A robot's front panel of formed ABS, under 1 kg, hangs on blocks that hide all its fixings from visitors. This block bridges the 73 mm between a vertical frame flange, 3 mm thick, and the panel's inner face, which leans 2 degrees toward the frame as it rises. An M4 x 10 screw comes through the flange from behind; the block goes on the frame first and the panel is then bonded to it, so small errors in the panel vanish in the adhesive. Yearly need: 200.

The panel is ABS, so the block is too: one adhesive grips both, and they grow alike with heat. The shape is a plain prism, and sawing it from square bar needs no tool.

A 20 x 20 mm section gives 400 mm² of bond, plenty for a light panel. One end is square and sits flat on the flange. The other is sawn at 2 degrees, so the adhesive doesn't become a wedge from top to bottom. Across the block's width the panel curves a little, and the film grows from 0.15 mm at the outer edge to about 0.4 mm at the inner one, which a gap-filling methacrylate bridges. The length of about 73 mm already allows for that film.

In the square end a 5 mm hole, 14 mm deep, takes a threaded insert for the M4 screw. Of the screw's 10 mm, 7 reach past the flange, so it can't touch bottom. A thread cut in the ABS itself would wear out when the panel is taken off for service.

CAD program (build123d, mm):

```python
"""Lower panel boss. It is drawn standing on its square end: z runs from the flange to the panel, and x points down in the robot."""

import math
from bisect import bisect
from build123d import *

WALL = 3  # formed ABS
DRAFT = math.tan(math.radians(3))
GLUE = 0.3  # bond line
LAP_GLUE = GLUE / 2  # under a lap or a block that is pressed on
TORSO = [(305, 239.5, 201, 181, 7, 0), (340, 238, 200, 180, 7, 0), (450, 233.5, 196, 177, 7, 0), (570, 228.5, 189, 173, 7, 0),
         (700, 223, 179, 168, 7, 0), (820, 217, 166, 162, 7, 0), (869, 214, 159, 158, 7, 0), (912, 210, 150, 153, 6.8, 0),
         (941, 202, 137, 144, 6.4, 0), (958, 186, 118, 128, 5.6, 0), (967, 155, 92, 102, 4.6, 0), (971, 110, 62, 68, 3.4, 0),
         (973, 55, 30, 32, 2.6, 0)]
UPRIGHT = 20
UPRIGHT_AT = (150, 110)
SHELF_Z = (375, 600, 825)
SHELF_T = 3
SHELF_SCREW_DROP = 17
SHELF_HALF = (UPRIGHT_AT[0] - UPRIGHT / 2 - 1, UPRIGHT_AT[1] + UPRIGHT / 2 + SHELF_T)
FIX_Z = [z - SHELF_SCREW_DROP for z in SHELF_Z]
BOSS = 20
PANEL_BOSS_X = 110
HATCH_BOSS_X = 80
BOSS_HOLE = 14
INSERT_D = {3: 4, 4: 5}
STANDING = (Align.CENTER, Align.CENTER, Align.MIN)


def smooth(rows, count):
    """Rows at even steps, on curves through the given ones that never overshoot."""
    steps = [math.hypot(b[0] - a[0], (b[1] - a[1]) / 2 + (b[2] - a[2] + b[3] - a[3]) / 4 + (b[5] - a[5]) / 2) for a, b in zip(rows, rows[1:])]
    rates = [[(v - u) / h for u, v in zip(a, b)] for a, b, h in zip(rows, rows[1:], steps)]
    slopes = [rates[0], *([2 * p * q / (p + q) if p * q > 0 else 0 for p, q in zip(a, b)] for a, b in zip(rates, rates[1:])), rates[-1]]
    out = []
    for i in range(count):
        s, k = i * sum(steps) / (count - 1), 0
        while k < len(steps) - 1 and s > steps[k]:
            s, k = s - steps[k], k + 1
        t, h = s / steps[k], steps[k]
        out.append([(1 + 2 * t) * (1 - t) ** 2 * a + t * (1 - t) ** 2 * h * p + t * t * (3 - 2 * t) * b + t * t * (t - 1) * h * q
                    for a, b, p, q in zip(rows[k], rows[k + 1], slopes[k], slopes[k + 1])])
    return out


def row_at(rows, z):
    fine = smooth(rows, 240)
    k = min(max(bisect([r[0] for r in fine], z), 1), len(fine) - 1)
    share = (z - fine[k - 1][0]) / (fine[k][0] - fine[k - 1][0])
    return [a + (b - a) * share for a, b in zip(fine[k - 1], fine[k])]


def wall_at(rows, column, z):
    """How far out a wall lies at that height, and how much it leans in for each millimetre."""
    return row_at(rows, z)[column], (row_at(rows, z - 5)[column] - row_at(rows, z + 5)[column]) / 10


def boss_size(side, z):
    """Length and bevel of a boss between the frame's flange and a cover; side is -1 for the front panel."""
    depth, lean = wall_at(TORSO, 2 if side < 0 else 3, z)
    share = ((PANEL_BOSS_X if side < 0 else HATCH_BOSS_X) + BOSS / 2) / (row_at(TORSO, z)[1] - DRAFT * depth)
    fullness = row_at(TORSO, z)[4]
    return round(depth * (1 - share ** fullness) ** (1 / fullness) - WALL - LAP_GLUE - SHELF_HALF[1], 1), round(math.degrees(math.atan(lean)) * 2) / 2


def bonded_boss(length, bevel, hole, depth, across=0, well=0):
    """Square ABS bar, flat at z = 0 and sawn to the slope of its wall. It is fixed to the frame first, and its cover is then bonded on it."""
    with BuildPart() as boss:
        Box(BOSS, BOSS, length + 5, align=STANDING)
        split(bisect_by=Plane((0, 0, length), z_dir=(-math.tan(math.radians(bevel)), -math.tan(math.radians(across)), 1)), keep=Keep.BOTTOM)
        Cylinder(hole / 2, depth, align=STANDING, mode=Mode.SUBTRACT)
        if well:
            with Locations((0, 0, depth)):
                Cylinder(well / 2, length, align=STANDING, mode=Mode.SUBTRACT)
    return boss.part


result = bonded_boss(*boss_size(-1, FIX_Z[0]), INSERT_D[4], BOSS_HOLE)
```
